A climbing robot looks ahead with a bought ultrasonic module, which must stand upright at the front of the body plate. Origin midway between the module's two transducers on the front of its board; y to the rear, z up.

- Transducers: 16 mm across, 25.8 mm apart, 12 mm long, pointing forward.
- Board: 45 x 20 mm. Its M1.6 holes lie on 41 x 16.5 mm.
- On the board's front stand a crystal, 10 x 3.6 mm at z 8.2 mm, and solder tails 1.5 mm high, 9 mm wide, around z -8.5 mm.
- Plate top at z -31.6 mm. M3 screws stand 4 mm out of it at x ±19 mm, y 3.3 mm.
- A control board begins at y 7 mm, from z -24.6 mm up.
- Load: light knocks. Outdoors, dry. Ten a year.

The module needs little more than a wall to bolt to. It is 3 mm thick and 50 mm wide and rises from the plate to 11 mm above the transducers' axis. The transducers pass through two 16.6 mm holes, so their faces stand clear in front.

The board lies flat against the back of the wall. For that, a notch at the top clears the crystal, and a pocket 1.8 mm deep takes the solder tails. Four short slots, instead of round holes, start at the board's holes and run 1 mm outward in width and height, so a board drilled a little wider still fits.

At the bottom a foot 7 mm deep and 5 mm high takes inserts for the screws from below. It ends where the control board begins and stays below it.

PETG takes knocks without splintering. The housing is printed on its front face, so the wall lies flat on the bed, and the foot and the pocket face upward without support.

The part in build123d (millimetres):

```python
"""Ultrasonic housing. Origin: the middle of its back face, between the transducers."""

from build123d import *

PLATE_Z, PLATE_T = 42, 8
DECK = PLATE_Z + PLATE_T
SONAR_W, SONAR_TOP, SONAR_Z, SONAR_PITCH, SONAR_D, SONAR_HOLES, SONAR_BEVEL = 50, 92.6, 81.6, 25.8, 16, (43, 18.6), 2.6
SONAR_BOARD_HOLES = (41, 16.5)
SONAR_Y, SONAR_WALL, SONAR_FOOT, SONAR_FOOT_HOLES = -136, 3, (7, 5), [(-19, -132.7), (19, -132.7)]
CLEAR = {1.6: 1.8, 2: 2.4, 2.5: 2.9, 3: 3.4}
SINK_D, SINK_H = 6.72, 1.86                 # ISO 10642 M3
Z = Vector(0, 0, 1)
ADD = Mode.ADD
CUT = Mode.SUBTRACT


def seat(point, out=Z):
    """A place whose z axis points out of the face at point."""
    return Plane(origin=point, z_dir=out).location


def grid(width, length):
    return [(x * width / 2, y * length / 2) for x in (-1, 1) for y in (-1, 1)]


def block(x, y, z, mode=ADD):
    with Locations((sum(x) / 2, sum(y) / 2, sum(z) / 2)):
        Box(abs(x[1] - x[0]), abs(y[1] - y[0]), abs(z[1] - z[0]), mode=mode)


def holes(places, d, depth, sunk=False):
    """Holes down from each place's face, countersunk for M3 if sunk."""
    with Locations(*places):
        Cylinder(d / 2, depth, align=(Align.CENTER, Align.CENTER, Align.MAX), mode=CUT)
        if sunk:
            Cone(SINK_D / 2 - SINK_H, SINK_D / 2, SINK_H, align=(Align.CENTER, Align.CENTER, Align.MAX), mode=CUT)


top, bottom = SONAR_TOP - SONAR_Z, DECK - SONAR_Z
with BuildPart() as housing:
    with BuildSketch(Plane.XZ) as wall:
        with Locations((0, (top + bottom) / 2)):
            Rectangle(SONAR_W, top - bottom)
        fillet(wall.vertices().group_by(Axis.Y)[-1], 2)
        with GridLocations(SONAR_PITCH, 0, 2, 1):
            Circle(SONAR_D / 2 + 0.3, mode=CUT)
        for a, b in zip(grid(*SONAR_HOLES), grid(*SONAR_BOARD_HOLES)):
            SlotCenterPoint(((a[0] + b[0]) / 2, (a[1] + b[1]) / 2), b, CLEAR[1.6], mode=CUT)
        Polygon((-8.3, top), (-4.5, 3.6), (4.5, 3.6), (8.3, top), align=None, mode=CUT)     # notch for the crystal
    extrude(amount=SONAR_WALL)
    chamfer(housing.edges().filter_by(Axis.X).group_by(Axis.Z)[0].sort_by(Axis.Y)[0], SONAR_BEVEL)
    block((-SONAR_W / 2, SONAR_W / 2), (0, SONAR_FOOT[0]), (bottom, bottom + SONAR_FOOT[1]))
    block((-5.5, 5.5), (-1.8, 0), (-10.5, -6.5), CUT)       # for the header's solder tails
    holes([seat((x, y - SONAR_Y, bottom), -Z) for x, y in SONAR_FOOT_HOLES], 4, SONAR_FOOT[1])

result = housing.part
```
